A 60 N pull on a motor's cable must stop before it reaches the plugs inside. This part holds the jacket down in the cast end bell; 10,000 are needed a year.

- The PVC jacket is 6.5 mm across and lies in a rounded cradle, whose lowest point is 3.35 mm below the tops of two bosses.
- The bosses stand 8.5 mm to each side of the cable's axis. They are 6 mm across, with M3 threads 5.7 mm deep.
- Tightened down, the jacket should measure about 5.5 mm in height, with no edge cutting it.
- The cable's bare 0.6 mm drain wire is folded back beside the jacket and must be pinched to earth here.

The grip should come from shape, not from how hard someone turns a screw. So the ears go down flat on the bosses, and the crown's underside then stands 2.15 mm above them. With the cradle 3.35 mm below, the jacket ends up 5.5 mm high every time.

The saddle has a flat crown and two flanks at 45°, so it presses on the jacket in three places. The drain wire is caught beside the jacket, under a flank.

It is stamped and formed from 1.2 mm galvanised DX51D, which stays conductive, and tumbled so that no burr meets the PVC. Inside bends are R1.2, equal to the sheet. The strip is 7 mm wide with round ends, which leaves 1.8 mm round the 3.4 mm holes. M3 × 6 screws get 4.8 mm of thread.

CAD program (CadQuery, mm):

```python
"""Cable clamp. A saddle over the cable, which runs along X; its ears lie on z = 0."""

import math
import cadquery as cq

BODY_L = 62
FRONT_L = 9.6
SLEEVE_L = 40.8
REAR_WALL = 2.8
SMALL_BOSS_H = 5
CABLE_D = 6.5
NOTCH_W = 8.6
CLAMP_PITCH = 17
CLAMP_T, CLAMP_W, CLAMP_HOLE, CLAMP_BEND_R = 1.2, 7, 3.4, 1.2
CLAMP_CROWN, CLAMP_SLOPE, CLAMP_BITE = 2.5, 45, 0.6
JOINT_Z = -FRONT_L - SLEEVE_L  # sleeve against the rear bell
CABLE_Z = JOINT_Z - NOTCH_W / 2
BOSS_Z = -BODY_L + REAR_WALL + SMALL_BOSS_H
CLAMP_RISE = CABLE_Z + CABLE_D / 2 - CLAMP_BITE - BOSS_Z


def lean(height, angle):
    """How far a face at this angle moves sideways over this height."""
    return abs(height) * math.tan(math.radians(angle))


crown, foot = CLAMP_CROWN / 2, CLAMP_CROWN / 2 + lean(CLAMP_RISE, 90 - CLAMP_SLOPE)
end, mitre, outer = CLAMP_PITCH / 2 + CLAMP_W, lean(CLAMP_T, CLAMP_SLOPE / 2), CLAMP_BEND_R + CLAMP_T
side = [(crown, CLAMP_RISE, CLAMP_BEND_R), (foot, 0, outer), (end, 0), (end, CLAMP_T), (foot + mitre, CLAMP_T, CLAMP_BEND_R),
        (crown + mitre, CLAMP_RISE + CLAMP_T, outer)]
points = side + [(-p[0], *p[1:]) for p in reversed(side)]

clamp = (
    cq.Workplane("YZ", origin=(-CLAMP_W, 0, 0))
    .polyline([p[:2] for p in points])
    .close()
    .extrude(2 * CLAMP_W)
)
for y, z, r in (p for p in points if len(p) == 3):
    clamp = clamp.edges(cq.selectors.NearestToPointSelector((0, y, z))).fillet(r)

plan = (
    cq.Workplane("XY")
    .slot2D(CLAMP_PITCH + CLAMP_W, CLAMP_W, 90)
    .pushPoints([(0, -CLAMP_PITCH / 2), (0, CLAMP_PITCH / 2)])
    .circle(CLAMP_HOLE / 2)
    .extrude(CABLE_D)
)

result = clamp.intersect(plan)
```
